This part closes the sloped end of a half-round rail that doubles as a ladder foot. A rubber sole is glued on it.

The end slopes at 10°, rising outward from the rail's flat face. Datum: the point on that slope, on the centreline, 0.35 mm outward from the flat face.
- Under it: end grain of 39 mm radius, and round that a 1.2 mm brass wall of 40.4 mm outside radius, to which it is soldered.
- Over it: a half-round sole of 40 mm radius, held by two 3.5 mm screws, 16 mm outward from the datum and 12 mm to each side.

Another rail closes against the flat face, so nothing may cross that plane. The foot carries up to 1,000 N. Indoor use; 200 are needed yearly.

The wood backs this plate over nearly its whole area, so it has little bending to resist. It is a flat half disc, laser-cut from 2 mm brass C260, which takes silver solder and matches the wall.

The radius is 40.5 mm. Along the slope the wall's outside reaches 41.0 mm from the flat face and the plate reaches 40.85 mm, so the plate covers the wall to within 0.2 mm at the crown and overhangs it by 0.1 mm at the sides. Polishing after soldering blends the two.

The straight edge starts at the datum. The plate leans with the slope, and over its 2 mm thickness the outer edge comes back by 2 × sin 10° = 0.35 mm, so it ends at the flat face and not past it. Two 3.6 mm holes pass the sole's screws into the wood.

The part in CadQuery (millimetres):

```python
"""Tip plate."""

import cadquery as cq

POLE_R = 40
LEATHER = 1
WOOD_R = POLE_R - LEATHER
CAP_T = 1.2
CAP_IN_R = WOOD_R + 0.3  # inside the round brass cap on the rail's other end; the plate shares that cap's outside radius
CAP_R = CAP_IN_R + CAP_T
PLATE_T = 2
TIP_SCREWS = [(16, -12), (16, 12)]
SCREW_HOLE_D = 3.6


plate = (
    cq.Workplane("XY")
    .moveTo(0, -CAP_R)
    .threePointArc((CAP_R, 0), (0, CAP_R))
    .close()
    .extrude(PLATE_T)
    .pushPoints(TIP_SCREWS)
    .circle(SCREW_HOLE_D / 2)
    .cutThruAll()
)

result = plate
```
